Under a 15 mm MDF table top runs a 22 mm chrome-plated steel arm, its axis 14 mm below the board, and the top must turn on it by 24° either way; this part joins the two. It presses on the arm with up to 130 N, and when the top's far end is loaded it must hold the board down against 25 N. Two 9 mm buttons stand 4 mm out of the arm's underside, 28.5 mm apart along it, and keep the part between them with little play, yet the top has to slide off endways once they are pressed in. Any mould must do without slides; 20,000 a year.

I shape it as a strap hanging from a 3 mm plate. The arm bears upward on two 5 mm rails of the plate, which sets its axis 14 mm below the board. The strap passes underneath with 0.3 mm to spare, so the arm turns freely but can't drop out.

Between the rails the plate is open to the board. The mould's core enters there and forms the inside of the strap, so no slide is needed. The walls are drafted both ways.

The strap is 21 mm wide at the board and narrows to about 19 mm at its foot, where it sits between button faces 19.5 mm apart.

Glass-filled nylon, PA6-GF30, keeps a 3 mm strap stiff. Two countersunk 3.5 mm screws, 21 mm either side of the arm's axis, hold the plate. Their heads lie flush, clear of the turning arm.

CAD program (CadQuery, mm):

```python
"""Pivot clip."""

from math import cos, radians, sin, tan
import cadquery as cq

INNER_D = 22
DRAFT = 1
ROOT_R = 0.6
CLIP_W, CLIP_T = 21, 3
CLIP_PLAY, SHUT_OFF = 0.3, 2
LUG_R, LUG_Y, RAIL_W = 5.5, 21, 5
SCREW_D = 3.5
SCREW_CLEAR_D = 3.8
CLIP_STRAP = (-CLIP_PLAY / 3, CLIP_PLAY / 3)
CLIP_SCREWS = [(0, -LUG_Y), (0, LUG_Y)]


def strap(y0, y1, grow=0.0):
    """The room of an arm that lies under the plate and moves from y0 to y1, grown by a wall; drafted on all sides."""
    r, axis, lean = INNER_D / 2 + CLIP_PLAY + grow, CLIP_T + INNER_D / 2, tan(radians(DRAFT))
    mouth = r / cos(radians(DRAFT)) + axis * lean
    side, drop = r * cos(radians(DRAFT)), r * sin(radians(DRAFT))
    room = (
        cq.Workplane("YZ")
        .moveTo(y0 - mouth, 0)
        .lineTo(y0 - side, -axis - drop)
        .tangentArcPoint((y0, -axis - r), relative=False)
        .lineTo(y1, -axis - r)
        .tangentArcPoint((y1 + side, -axis - drop), relative=False)
        .lineTo(y1 + mouth, 0)
        .close()
        .extrude(CLIP_W / 2, both=True)
    )
    depth = 2 * INNER_D
    foot = CLIP_W / 2 - depth * tan(radians(SHUT_OFF))
    flanks = (
        cq.Workplane("XZ")
        .polyline([(-CLIP_W / 2, 0), (-foot, -depth), (foot, -depth), (CLIP_W / 2, 0)])
        .close()
        .extrude(2 * INNER_D, both=True)
    )
    return room.intersect(flanks)


width = CLIP_W + 2 * RAIL_W
end = LUG_Y + LUG_R
screws = CLIP_SCREWS

outside, inside = strap(*CLIP_STRAP, CLIP_T), strap(*CLIP_STRAP)
outline = cq.Sketch().rect(width, 2 * end).vertices().fillet(RAIL_W)
plate = cq.Workplane("XY").placeSketch(outline).extrude(-CLIP_T, taper=SHUT_OFF)

# the roots of the strap on the underside of the plate
roots = cq.selectors.BoxSelector(
    (-width, -LUG_Y, -CLIP_T - 0.1), (width, LUG_Y, -CLIP_T + 0.1)
)
clip = plate.union(outside).edges("|X").edges(roots).fillet(ROOT_R).cut(inside)

underside = cq.Plane(origin=(0, 0, -CLIP_T), xDir=(1, 0, 0), normal=(0, 0, -1))
result = (
    clip.copyWorkplane(cq.Workplane(underside))
    .pushPoints(screws)
    .cskHole(SCREW_CLEAR_D, 2 * SCREW_D, 90)
)
```
